Two door arms run up and down in one upright slot beside a cabin, and a child's finger must not follow them. Design the filler for that slot; we need 4,000 a year, for left and right sides.

Datum: outer face of the side frame (x outward), front face of the slot (y rearward), mid-height of the slot.
- Slot: x 8.5 to 27, 541 high.
- Inner arm's blade: x 10 to 11.5. Outer arm's blade: x 24.5 to 26. Each needs 1 mm of play on either side.
- From 13 behind the front, the inner arm widens into a seat that comes down to 294.5 below the middle. A rack runs behind it from y 32.
- The side frame has M4 threads at y 14, 307 above and below the middle.

No opening over 4 mm. It should look dark and bear a poking finger.

The blades leave the middle of the slot free from end to end, so a narrow strip can stand between them, held only above and below their travel.

Its front covers x 12.5 to 23 and leaves a 4 mm slit on each side. Each 1.5 mm blade then has at least 1 mm of play. The strip is 540 mm high, and its outer edge folds back 23 mm as a web, which stiffens it against a finger and stays clear of the rack.

At both ends the web turns in toward the side frame, 297.5 mm from the middle, about 2 mm beyond the lowest point of the arm's seat. Feet with 5 mm holes meet the threads.

The part is 1.5 mm DC01, laser cut, folded and coated black, so the slot looks dark. It is the same above and below its middle: turned over, it serves the other side.

CAD program (CadQuery, mm):

```python
"""Slot guard. As on the right, between the blades of the two arms; turned over, it is the left one.

x and y count from the robot's middle: the side frame's outer face lies at x 163.5, the slot's front at y -181. z counts from the slot's mid-height.
"""

import cadquery as cq

LENGTH = 466
CORNER = 50
HALF_L = LENGTH / 2
SEAM = 0.5
WING_Y = HALF_L - CORNER  # where doors and rear panel end
CLEAR = {3: 3.4, 4: 4.5, 6: 6.6, 8: 9}  # ISO 273 medium clearance holes
SHEET = 2  # folded frame pieces, bent at a radius of one thickness
FRAME_IN = 161.5
FRAME_OUT = FRAME_IN + SHEET
FACE_Y = 2 - WING_Y  # front of the door frame
SLOT_X, SLOT_Z = (172, 190.5), (308, 849)  # the two slots that the door arms run in
SLIT, GUARD_Y, GUARD_HALF = 4, (-176, -158), (297.5, 307, 314)  # a black guard in each leaves two slits too narrow for a finger; from its middle to fold, screw and end
GUARD_Z = sum(SLOT_Z) / 2
ARM_T = 1.5
SIDES = (-1, 1)

fold, screw_z, end = GUARD_HALF
web = SLOT_X[1] - SLIT  # outer face of the web
foot = FRAME_OUT + ARM_T  # outer face of the feet
low, high = fold - ARM_T / 2, fold + ARM_T / 2  # the two faces of each fold

# web with a foot at each end
section = [
    (FRAME_OUT, -end),
    (foot, -end),
    (foot, -high),
    (web, -high),
    (web, high),
    (foot, high),
    (foot, end),
    (FRAME_OUT, end),
    (FRAME_OUT, low),
    (web - ARM_T, low),
    (web - ARM_T, -low),
    (FRAME_OUT, -low),
]
hat = (
    cq.Workplane("XZ", origin=(0, GUARD_Y[1], 0))
    .polyline(section)
    .close()
    .extrude(GUARD_Y[1] - GUARD_Y[0])
)
# bends: inner radius of one thickness, outer radius of two
hat = (
    hat.edges("|Y")
    .filter(lambda e: abs(e.Center().z) < high + 0.1 and foot - 0.1 < e.Center().x < web - 0.1)
    .fillet(ARM_T)
)
hat = (
    hat.edges("|Y")
    .filter(lambda e: abs(e.Center().z) < high + 0.1 and not foot - 0.1 < e.Center().x < web - 0.1)
    .fillet(2 * ARM_T)
)

# web with the front flange
flange = (
    cq.Workplane("XY")
    .polyline([
        (SLOT_X[0] + SLIT, FACE_Y),
        (web, FACE_Y),
        (web, GUARD_Y[1]),
        (web - ARM_T, GUARD_Y[1]),
        (web - ARM_T, FACE_Y + ARM_T),
        (SLOT_X[0] + SLIT, FACE_Y + ARM_T),
    ])
    .close()
    .extrude(SLOT_Z[1] - GUARD_Z - SEAM, both=True)
    .edges(cq.selectors.NearestToPointSelector((web - ARM_T, FACE_Y + ARM_T, 0)))
    .fillet(ARM_T)
    .edges(cq.selectors.NearestToPointSelector((web, FACE_Y, 0)))
    .fillet(2 * ARM_T)
)

screws = (
    cq.Workplane("YZ", origin=(FRAME_OUT, 0, 0))
    .pushPoints([(sum(GUARD_Y) / 2, s * screw_z) for s in SIDES])
    .circle((CLEAR[4] + 0.5) / 2)
    .extrude(ARM_T)
)

result = hat.union(flange).cut(screws)
```
